We need the plate that carries a robot's wrist bracket off to one side of the roll axis. It sits far out on the arm, so weight counts.

Zero is the roll axis at the hub's face. The hub is 58 mm across, with a 20 mm spigot 4 mm high and four M4 threads on a 44 mm circle at 45°. The bracket stands on the plate's other face, on the line x = −34, with a foot 46 mm wide and 14 mm thick. Its foot has M4 threads at y = ±17, a 4 mm dowel at y = 8.5 and a 5 mm pin at y = 0. That pin passes right through the plate and works as a stop below it. Two ribbon cables, 13 mm wide, come up through the hub at x = 20.5 in a 16 × 6 mm bush.

The bracket puts up to 6.5 N m of bending into the plate. Stay within 55 mm of the axis and 10 mm of thickness. Five a year.

All the bending runs from the bracket to the hub, on the −x side. So the plate is 8 mm thick there, as far as x = 4, and 5 mm beyond, where it carries less. The step makes the loaded side (8/5)³, or four times, as stiff.

It is milled from 7075, 56 mm wide, square at the bracket and round at the other end. Across the hub's two near screws, 40 mm of width remains beside the counterbores. There 6,500 N mm over 40 × 8²/6 gives 15 MPa, so stiffness decides and not strength.

The counterbores go down to 5 mm, so one length of hub screw fits both thicknesses. The bracket's screws are countersunk from the hub's side. The 5 mm pin has a round hole and the dowel a slot along y, so the two cannot fight over their spacing. A 20 × 8 mm slot passes the ribbons.

The model, in FreeCAD:

```python
"""Roll plate."""

import math
import FreeCAD as App
import Part
from FreeCAD import Vector

CLEAR = {3: 3.4, 4: 4.5, 5: 5.5, 6: 6.6}
SUNK = {3: 6.72, 4: 8.96}  # heads of ISO 10642
LEAD_IN = 0.5
PIN_D = 4
PIN_PLAY = 0.03
PIN_SLOT = 1
RIBBON_WAY = (20.5, 0)
RIBBON_HOLE = (20, 8)
ROLL_HUB_PILOT = 20
ROLL_HUB_PCD = 44
WRIST_W, WRIST_T = 56, 5
ROLL_PLATE_X = (-43, 45)
ROLL_ROOT, ROLL_ROOT_X, ROLL_HEAD_ROOM = 8, 4, 8  # on the bracket's side the plate is thicker, as far as this x, and counterbored
ROLL_STOP_D = 5
CHEEK_X = -35
CHEEK_T = 6
CHEEK_ROOT = 14
CHEEK_SCREWS, CHEEK_PIN = (-17, 17), 8.5


def polar(r, angle):
    return (r * math.cos(math.radians(angle)), r * math.sin(math.radians(angle)))


def circle_of(pcd, count, start=0):
    return [polar(pcd / 2, start + 360 * k / count) for k in range(count)]


def bit(d, depth, sink):
    """A hole from z = 0 upward, with a countersink."""
    h = (sink - d) / 2
    mouth = Part.makeCone(sink / 2, d / 2, h)
    return mouth.fuse(Part.makeCylinder(d / 2, depth - h, Vector(0, 0, h)))


C = LEAD_IN


def slot(place, length, width):
    """A slot along y, with its overall length."""
    x, y = place
    r, h = width / 2, (length - width) / 2
    a, b = Vector(x + r, y - h, 0), Vector(x + r, y + h, 0)
    c, d = Vector(x - r, y + h, 0), Vector(x - r, y - h, 0)
    return Part.Face(Part.Wire([
        Part.LineSegment(a, b).toShape(),
        Part.Arc(b, Vector(x, y + h + r, 0), c).toShape(),
        Part.LineSegment(c, d).toShape(),
        Part.Arc(d, Vector(x, y - h - r, 0), a).toShape(),
    ]))


def dowel_slot(place):
    return slot(place, PIN_D + PIN_SLOT, PIN_D + PIN_PLAY)


DOG = (CHEEK_X - CHEEK_T + CHEEK_ROOT / 2, 0)
ROLL_HUB_HOLES = circle_of(ROLL_HUB_PCD, 4, 45)


def tongue(square_end, round_end, radius):
    """A wrist plate: square at one x, round at the other."""
    a, b = Vector(round_end, radius, 0), Vector(square_end, radius, 0)
    c, d = Vector(square_end, -radius, 0), Vector(round_end, -radius, 0)
    return Part.Face(Part.Wire([
        Part.LineSegment(a, b).toShape(),
        Part.LineSegment(b, c).toShape(),
        Part.LineSegment(c, d).toShape(),
        Part.Arc(d, Vector(round_end + radius, 0, 0), a).toShape(),
    ]))


def roll_plate_outline():
    return tongue(ROLL_PLATE_X[0], ROLL_PLATE_X[1] - WRIST_W / 2, WRIST_W / 2)


def ribbon_hole():
    return slot(polar(*RIBBON_WAY), *RIBBON_HOLE)


CHEEK_HOLES, CHEEK_DOWEL = [(DOG[0], y) for y in CHEEK_SCREWS], (DOG[0], CHEEK_PIN)

plate = roll_plate_outline().extrude(Vector(0, 0, ROLL_ROOT))
plate = plate.cut(Part.makeBox(WRIST_W, 2 * WRIST_W, ROLL_ROOT, Vector(ROLL_ROOT_X, -WRIST_W, WRIST_T)))
plate = plate.cut(ribbon_hole().extrude(Vector(0, 0, WRIST_T)))
plate = plate.cut(bit(ROLL_HUB_PILOT, ROLL_ROOT, ROLL_HUB_PILOT + 2 * C))
for x, y in ROLL_HUB_HOLES:
    plate = plate.cut(Part.makeCylinder(CLEAR[4] / 2, ROLL_ROOT, Vector(x, y, 0)))
    if x < ROLL_ROOT_X:
        plate = plate.cut(Part.makeCylinder(ROLL_HEAD_ROOM / 2, ROLL_ROOT - WRIST_T, Vector(x, y, WRIST_T)))
for x, y in CHEEK_HOLES:
    plate = plate.cut(bit(CLEAR[4], ROLL_ROOT, SUNK[4]).translated(Vector(x, y, 0)))
plate = plate.cut(Part.makeCylinder((ROLL_STOP_D + PIN_PLAY) / 2, ROLL_ROOT, Vector(*DOG, 0)))
plate = plate.cut(dowel_slot(CHEEK_DOWEL).extrude(Vector(0, 0, ROLL_ROOT)))

result = plate.removeSplitter()
Part.show(result)
```
